When a padlock is on, nobody may turn the switch or push the handle home. The part that ensures this is yours; 500 a year.

From the shaft axis, z counts downward, y backward from the case's front. A padlock latch at z = 106.5 is pulled forward by 12 mm. Its cross pin, 2.5 mm, starts at y = 36, z = 107.5 and reaches from x = −7 to 9; latch, guide and spring fill x ±6. This pull must lift your part by 4.5 mm, into a notch of a collar on the shaft. The notch is 12 mm wide, in a rim of 20 mm radius between y = 22.5 and 25.5.

You slide behind a cover at y = 0, in a recess 2.3 mm deep and 16.3 mm wide, which opens to 43 mm below z = 85. Its floor is open from z = 20 to 31, to let you reach in, and the case ends at z = 100. Two cheeks, 16.3 mm apart, reach back to y = 19. At rest, press a microswitch at y = 15, z = 28.5 from above; lifted, release it.

Someone may lean on the handle with both hands: 520 N on the collar, backward.

Latch and collar are almost 90 mm apart, with only 2.3 mm of depth between them. A strip of 2 mm sheet fits that, laser-cut and bent, with all its functions on bent ends.

At the bottom an ear turns back beside the latch, at x = 6.5. The latch's pin runs in its slanting slot, which rises 4.5 mm over 12 mm, about 21°, so the pull lifts the bolt. At the top a tab, 16 mm wide, runs back between the cheeks. At rest its underside presses the microswitch; once lifted it lets go.

The tab ends in a hook 10 mm wide. It rests 0.5 mm below the collar's rim and rises 4 mm into the notch. There it stops the shaft from turning, and the front wall of the notch meets it after 0.5 mm if the handle is pushed.

That push bends the hook: 520 × 5 / (10 × 2² / 6) = 390 MPa. It bends the strip harder, over the edge of the recess's floor at z = 31: 520 × 13 / (16 × 2² / 6) = 634 MPa. Mild steel would give way, so I take C45, hardened and tempered to 38 HRC, which yields at about 1000 MPa, and zinc plate it.

The model, in build123d:

```python
"""Locking bolt. Slides behind the cover. The latch's pin runs in the slanting slot of its ear, and the hook of its tab rises into the notch of the interlock collar. Here z counts upward from the shaft axis; only HOOK_Z and LOCK_BOLT_Z count downward."""

from math import atan2, degrees, hypot
from build123d import *

PLATE = 2
FIT = 0.2
DECK_H = 200
SEAM_SLOT_W = 43
COLLAR_R = 20
COLLAR_YS = (9, 22.5)
LATCH_Z = -106.5
LATCH_PULL = 12
LATCH_PIN_Y = 36
LATCH_PIN_Z = -1
LATCH_PIN = 2.5
LOCK_BOLT_W, LOCK_BOLT_LIFT, LOCK_BOLT_BEND, HOOK_W, HOOK_H, EAR_X = 16, 4.5, 3, 10, 8, 6.5
CHEEK_Y = 19
HOOK_Y = COLLAR_YS[1] + 0.5
HOOK_Z = COLLAR_R + 0.5
LOCK_BOLT_Z = HOOK_Z + HOOK_H  # underside of its tab, at rest
CUT = Mode.SUBTRACT
PLANES = {"x": Plane.YZ, "y": Plane.XZ, "z": Plane.XY}  # sketch axes: (y, z), (x, z), (x, y)
CENTRE = [(0, 0)]


def both(size):
    return (-size, size)


def slots(length, w, at=CENTRE, angle=0):
    with BuildSketch() as sketch:
        with Locations(*at):
            SlotOverall(length, w, rotation=angle)
    return sketch.sketch


def outline(points):
    """A polygon; a third number rounds that corner."""
    if sum(a[0] * b[1] - a[1] * b[0] for a, b in zip(points, points[1:] + points[:1])) < 0:
        points = points[::-1]
    with BuildSketch() as sketch:
        with BuildLine():
            Polyline(*[p[:2] for p in points], close=True)
        make_face()
        for u, v, r in (p for p in points if len(p) == 3):
            fillet(sketch.vertices().sort_by_distance((u, v, 0))[0], r)
    return sketch.sketch


def folded(path, t, r=None):
    """The section of bent sheet: path is one face, the metal lies to its left, r is the inside radius."""
    points = [Vector(p) for p in path]
    ways = [(b - a).normalized() for a, b in zip(points, points[1:])]
    near, far, r = [], [], r or t
    for point, before, after in zip(points, ways[:1] + ways, ways + ways[-1:]):
        other = point + Vector(0, 0, 1).cross(before + after) * (t / (1 + before.dot(after)))
        turn = before.cross(after).Z
        radii = [(), ()] if abs(turn) < 1e-6 else [(r + t,), (r,)] if turn > 0 else [(r,), (r + t,)]
        near.append((point.X, point.Y, *radii[0]))
        far.append((other.X, other.Y, *radii[1]))
    return outline(near + far[::-1])


def pad(axis, span, sketch, draft=0, mode=Mode.ADD):
    """Extrudes a sketch along an axis over span into the open part; with draft it narrows toward the span's end (widens, if negative)."""
    plane = PLANES[axis]
    start, end = (-s if axis == "y" else s for s in span)
    if draft:
        prisms = [Solid.extrude(face, (0, 0, abs(end - start))) for face in sketch.faces()]
        solids = [prism.draft(prism.faces().sort_by(Axis.Z)[1:-1], Plane.XY, draft) for prism in prisms]
        add([plane.offset(start).location * (s if end > start else s.mirror(Plane.XY)) for s in solids], mode=mode)
    else:
        extrude(plane.offset(min(start, end)).location * sketch, abs(end - start), dir=plane.z_dir, clean=mode != CUT, mode=mode)


def cut(axis, span, sketch, draft=0):
    pad(axis, span, sketch, draft, CUT)


def block(xs, ys, zs, mode=Mode.ADD):
    with Locations((sum(xs) / 2, sum(ys) / 2, sum(zs) / 2)):
        Box(*(abs(b - a) for a, b in (xs, ys, zs)), mode=mode)


face, x, r, tab, pin = 0.1, LOCK_BOLT_W / 2, LOCK_BOLT_BEND, PLATE - LOCK_BOLT_Z, LATCH_Z + LATCH_PIN_Z
arm, top, low, out = 0.5 - DECK_H / 2, -DECK_H / 2 - LOCK_BOLT_LIFT - 0.1, LATCH_Z - 6, SEAM_SLOT_W / 2 - 2
root, ear_end = EAR_X + PLATE + r, LATCH_PIN_Y + 5
slant, run = degrees(atan2(LOCK_BOLT_LIFT, LATCH_PULL)), hypot(LOCK_BOLT_LIFT, LATCH_PULL)
slot = Pos(LATCH_PIN_Y, pin) * Rot(0, 0, slant) * slots(run + LATCH_PIN + 0.4, LATCH_PIN + FIT, [(FIT - run / 2, 0)])
with BuildPart() as part:
    pad("x", both(x), folded([(CHEEK_Y, tab), (face, tab), (face, arm)], PLATE, r))
    pad("x", both(HOOK_W / 2), folded([(HOOK_Y, -HOOK_Z), (HOOK_Y, tab), (CHEEK_Y, tab)], PLATE, r))
    pad("y", (face, face + PLATE), outline([(x, arm + 9), (out, arm + 9, 2), (out, LATCH_Z, 2), (out - 6, low), (root, low), (root, top),
                                            (root + 2, top, 1), (root + 2, arm, 1), (x, arm)]))
    pad("z", (low, top), folded([(EAR_X, ear_end), (EAR_X, face), (root + 1, face)], PLATE, r))
    block((EAR_X, EAR_X + PLATE), (LATCH_PIN_Y - LATCH_PULL - 4, ear_end), (pin - LOCK_BOLT_LIFT - 3.5, low))
    cut("x", (EAR_X, EAR_X + PLATE), slot)

result = part.part
```
